Half of a pod that houses a cord winder and a power board; the other half meets it at x = 0. Datum: the machine's middle, y outward, z up, mm. This half is on the -x side.

- A 6 mm frame plate fills x ±3 inside. Three M3 screws come through it at (y, z) = (78, 50), (111.5, 29.5), (71, -27).
- The plate's tab, 28 high and tilted 16 degrees, leaves through the outer wall near z = 0.
- The board spans y 62 to 123.5, z -30 to 24; its sockets reach x = -46.
- A horn's neck, 28 (x) by 26, corner radius 9, enters from below at y = 91. Its shoulder is at z -36.2, and the underside of its tabs at -33.3. It pushes up with 131 N, shared by both halves.
- An arch cover, 40 wide, meets the pod at the line (63, 78) to (56, 51).
- Snap-in fittings for panels up to 1.6: rocker 13.5 x 8.5 at (-10, 53.5, -18), facing the bag; bushings 8 x 7.3 at (-52, 101, -31.5), facing down, and 10 x 9 at (-52, 124.5, -9), facing outward.
- Wiped daily; 100 a year.

A hundred a year does not pay for a mould, so I print this half in ABS, standing on the lip at its seam, with support under the skin's edge 2 mm up, under the bosses 5 mm up and inside under the closed end, then fill and paint it. The wall is 2.5 mm, which leaves 0.2 mm above and below where the horn's shoulder and tabs grip the floor. Half the horn's push, 65 N, shears about 47 mm of floor edge: 0.6 MPa.

Three bosses, 8.4 mm across, end on the plate's face at x = -3, so the screws pinch the plate and the pod hangs from metal. Their holes are 4 mm, for melted-in M3 inserts.

The seam carries a lip 1.7 mm thick that stands 2 mm into the other half and lines the skins up. The wall is too thick for the snap-in fittings, so each gets a flat seat thinned to 1.3 mm. The tab's slot takes 3.4 mm from this half, 0.4 mm more than half the plate.

The part in FreeCAD (millimetres):

```python
"""Far front shell."""

import FreeCAD as App
import Part
from FreeCAD import Vector
import math


def make_plane(at, x_dir, z_dir):
    x, z = Vector(*x_dir), Vector(*z_dir)
    return App.Placement(Vector(*at), App.Rotation(x, z.cross(x), z, "ZXY"))


HEAD_LEAN = 16  # degrees that the machine leans in use
POLE_AT = (47, 159)
FLOOR_Z = -36
NECK = (63, 78, 56, 51, 20, 7, 13)
POD_ROWS = (
    (107, FLOOR_Z, 76, FLOOR_Z, 32, 8, 8),
    (117, -32, 64, -33, 52, 12, 12),
    (125, -24, 56, -26, 64, 13, 14),
    (131, -12, 52, -15, 68, 13, 14),
    (132, 1, 52, -2, 66, 13, 14),
    (128, 16, 55, 12, 60, 13, 13),
    (120, 31, 59, 24, 52, 13, 12),
    (109, 46, 63, 35, 42, 12, 11),
    (96, 59, 65, 43, 31, 10, 11),
    (80, 71, 63, 48, 23, 8, 12),
    NECK,
)
CROWN_AT = (0, 0.38, 0.68, 0.84, 0.93)  # points on a crowned face, as shares of the half length
CREASE_AT = 0.95
END_AT = ((0.975, 0.07), (0.992, 0.24), (1, 0.5), (0.992, 0.76), (0.975, 0.93))  # points across an end face
POINT_STEPS = (12, 9.5, 5.2, 3, 2.4, 3.6, 5)
WALL = 2.5
PLAY = 0.2  # a side, between printed pieces
LIP_FROM, LIP_TO, LIP_LENGTH = 1.4, 3.1, 2  # depths under the skin
FAR_SCREWS = ((78, 50, 175, 25.5), (111.5, 29.5, 38, 26), (71, -27, 235, 41))
BOSS_D = 8.4
BOSS_LENGTH = 9
INSERT_D, INSERT_LENGTH = 4, 6
VENT_D = 2.5
FAR_VENTS = (((-54, 66, 9), (-0.4, -0.9, 0.3)), ((-63, 70, -22), (-0.8, -0.4, -0.4)))
SPINE_T = 6
HORN_NECK_Y = 91
HORN_NECK = (28, 26)
HORN_NECK_R = 9
HORN_TOP = FLOOR_Z + WALL + PLAY + 2
CLAMP_DROP, CLAMP_H = 37, 28
TAB_ROOT = -30
ROCKER = make_plane((-10, 53.5, -18), (0, 0.24, -0.97), (0, -0.97, -0.24))
ROCKER_RIM = (15, 10.5, 1.5)
ROCKER_CUT = (13.5, 8.5)
RELIEFS = (
    make_plane((-52, 101, -31.5), (0, 1, 0), (-0.2, 0, -1)),
    make_plane((-52, 124.5, -9), (1, 0, 0), (0, 1, 0)),
)
TWIN_BUSH = (8, 7.3, 11, 7.2)  # hole, flats, head, tail
RIBBON_BUSH = (10, 9, 13, 8.4)
SNAP_PANEL = 1.3


def ring_points(row):
    """Points round one row, from the middle of its +x end."""
    outer, inner = Vector(0, *row[:2]), Vector(0, *row[2:4])
    a, b = (crown / (outer - inner).Length for crown in row[5:])
    side = [(u, a * (u / CREASE_AT) ** 2) for u in CROWN_AT]
    side += [(u, a + (1 - a - b) * v) for u, v in END_AT]
    side += [(u, 1 - b * (u / CREASE_AT) ** 2) for u in CROWN_AT[::-1]]
    ring, first = side + [(-u, v) for u, v in side[-2:0:-1]], len(POINT_STEPS)
    return [outer + (inner - outer) * v + Vector(row[4] * u, 0, 0) for u, v in ring[first:] + ring[:first]]


def ring_wire(points):
    parameters = [0.0]
    for step in (POINT_STEPS[::-1] + POINT_STEPS) * 2:
        parameters.append(parameters[-1] + step)
    curve = Part.BSplineCurve()
    curve.interpolate(Points=points, PeriodicFlag=True, Parameters=parameters)
    return Part.Wire([curve.toShape()])


def row_plane(row):
    """The middle of a row and the normal of its plane, which points along the loft."""
    outer, inner = Vector(0, *row[:2]), Vector(0, *row[2:4])
    return (outer + inner) * 0.5, Vector(1, 0, 0).cross(outer - inner).normalize()


def refined(rows):
    """The rows with one more between each two, on a smooth curve."""
    ends = [[3 * p - 3 * q + r for p, q, r in zip(*three)] for three in (rows[:3], rows[:-4:-1])]
    wide, out = [ends[0], *rows, ends[1]], [rows[0]]
    for four in zip(wide, wide[1:], wide[2:], wide[3:]):
        out += [[(9 * (q + r) - p - s) / 16 for p, q, r, s in zip(*four)], four[2]]
    return out


def lofted(rows, depth, start, end):
    """The solid that lies depth under the skin through rows; start and end move its end faces along the loft."""
    fine = refined(refined(rows))
    grid, rings = [ring_points(row) for row in fine[:2] + fine[2:-2:2] + fine[-2:]], []
    for i, ring in enumerate(grid):
        below, above = grid[max(i - 1, 0)], grid[min(i + 1, len(grid) - 1)]
        inward = [(ring[(j + 1) % len(ring)] - ring[j - 1]).cross(above[j] - below[j]) for j in range(len(ring))]
        rings.append([point + way.normalize() * depth for point, way in zip(ring, inward)])
    for i, shift in ((0, start), (-1, end)):
        middle, normal = row_plane(rows[i])
        base = middle + normal * shift
        rings[i] = [point - normal * (point - base).dot(normal) for point in rings[i]]
    return Part.makeLoft([ring_wire(ring) for ring in rings], True, False, False, 8)


def pod_body(depth=0, past_neck=0):
    return lofted(POD_ROWS, depth, depth, past_neck)


def seam_face(depth, past_neck):
    """The section of pod_body at the seam."""
    corners = [Vector(0, y, z) for y, z in ((0, -100), (200, -100), (200, 100), (0, 100), (0, -100))]
    return Part.Face(Part.makePolygon(corners)).common(pod_body(depth, past_neck))


def rod(plane, d, start, end):
    """A cylinder along a plane's normal."""
    return Part.makeCylinder(d / 2, end - start, Vector(0, 0, start)).transformed(plane.toMatrix())


def block(plane, length, width, start, end):
    """A box centred on a plane's normal."""
    box = Part.makeBox(length, width, end - start, Vector(-length / 2, -width / 2, start))
    return box.transformed(plane.toMatrix())


def vents(places):
    planes = [App.Placement(Vector(*at), App.Rotation(Vector(0, 0, 1), Vector(*way))) for at, way in places]
    return [rod(plane, VENT_D, -2 * WALL, WALL) for plane in planes]


def shell_bosses(screws, d, start, end):
    body, bosses = pod_body(WALL * 0.7, -1), []
    for y, z, way, _ in screws:
        angle = math.radians(way)
        along = Vector(0, math.cos(angle), math.sin(angle))
        across = Vector(0, -math.sin(angle), math.cos(angle)) * (d / 2)
        near = Vector(start, y, z)
        far = near + along * (2 * d)
        slot = Part.Wire([
            Part.Arc(near + across, near - along * (d / 2), near - across).toShape(),
            Part.LineSegment(near - across, far - across).toShape(),
            Part.Arc(far - across, far + along * (d / 2), far + across).toShape(),
            Part.LineSegment(far + across, near + across).toShape(),
        ])
        bosses.append(Part.Face(slot).extrude(Vector(end - start, 0, 0)).common(body))
    return bosses


def pod_half():
    """The -x half of the far pod with its lip."""
    skin = pod_body().cut(pod_body(WALL, 1))
    # breaks the sharp crest of the neck's rim
    half = skin.common(Part.makeBox(100, 200, NECK[1] - PLAY + 100, Vector(-100, 0, -100)))
    lip = seam_face(LIP_FROM, -1).cut(seam_face(LIP_TO, 1)).translated(Vector(-LIP_LENGTH, 0, 0))
    half = half.fuse([face.extrude(Vector(2 * LIP_LENGTH, 0, 0)) for face in lip.Faces])
    return half.cut(horn_opening())


def front_half(screws):
    """The -x half, with the bosses for the inserts."""
    half = pod_half().fuse(shell_bosses(screws, BOSS_D, -SPINE_T / 2 - BOSS_LENGTH, -SPINE_T / 2))
    return half.cut([
        Part.makeCylinder(INSERT_D / 2, INSERT_LENGTH + 1.5, Vector(-SPINE_T / 2, y, z), Vector(-1, 0, 0))
        for y, z, *_ in screws
    ])


def horn_opening():
    length, width = HORN_NECK[0] + 2 * PLAY, HORN_NECK[1] + 2 * PLAY
    height = HORN_TOP - FLOOR_Z + 1
    opening = Part.makeBox(length, width, height, Vector(-length / 2, HORN_NECK_Y - width / 2, FLOOR_Z - 1))
    upright = [e for e in opening.Edges if e.BoundBox.ZLength > height / 2]
    return opening.makeFillet(HORN_NECK_R + PLAY, upright)


def with_seat(shell, plane, d, panel, depth=2 * WALL):
    """The shell with a flat round seat, d across and panel thick, for a fitting."""
    seated = shell.fuse(rod(plane, d + 3.2, -depth, 0))
    return seated.cut([rod(plane, d, 0, 2 * WALL), rod(plane, d, -depth - WALL, -panel)])


def bushing_hole(plane, hole, flats):
    return rod(plane, hole, -SNAP_PANEL, 0).common(block(plane, hole + 2, flats, -SNAP_PANEL, 0))


def tab_opening():
    """The opening for the frame plate's tab, turned to the tilt of the tab."""
    thick, length, width = SPINE_T + 4 * PLAY, CLAMP_H, CLAMP_H + 4 * PLAY
    corner = Vector(-thick / 2, POLE_AT[1] + TAB_ROOT - length / 2, -CLAMP_DROP - width / 2)
    return Part.makeBox(thick, length, width, corner).rotated(Vector(0, 0, 0), Vector(1, 0, 0), HEAD_LEAN)


shell = front_half(FAR_SCREWS)
for plane, (hole, flats, head, tail) in zip(RELIEFS, (TWIN_BUSH, RIBBON_BUSH)):
    shell = with_seat(shell, plane, head + 0.6, SNAP_PANEL, tail - 1.5).cut(bushing_hole(plane, hole, flats))

half = shell.fuse(block(ROCKER, ROCKER_RIM[0] + 2, ROCKER_RIM[1] + 2, -SNAP_PANEL, 0))
for tool in (
    block(ROCKER, ROCKER_RIM[0] + 2, ROCKER_RIM[1] + 2, 0, WALL),
    block(ROCKER, ROCKER_CUT[0] + PLAY, ROCKER_CUT[1], -WALL, WALL),
    block(ROCKER, ROCKER_RIM[0] + PLAY, ROCKER_CUT[1], -SNAP_PANEL - WALL - 1, -SNAP_PANEL),
    tab_opening(),
    *vents(FAR_VENTS),
):
    half = half.cut(tool)

result = half.removeSplitter()
Part.show(result)
```
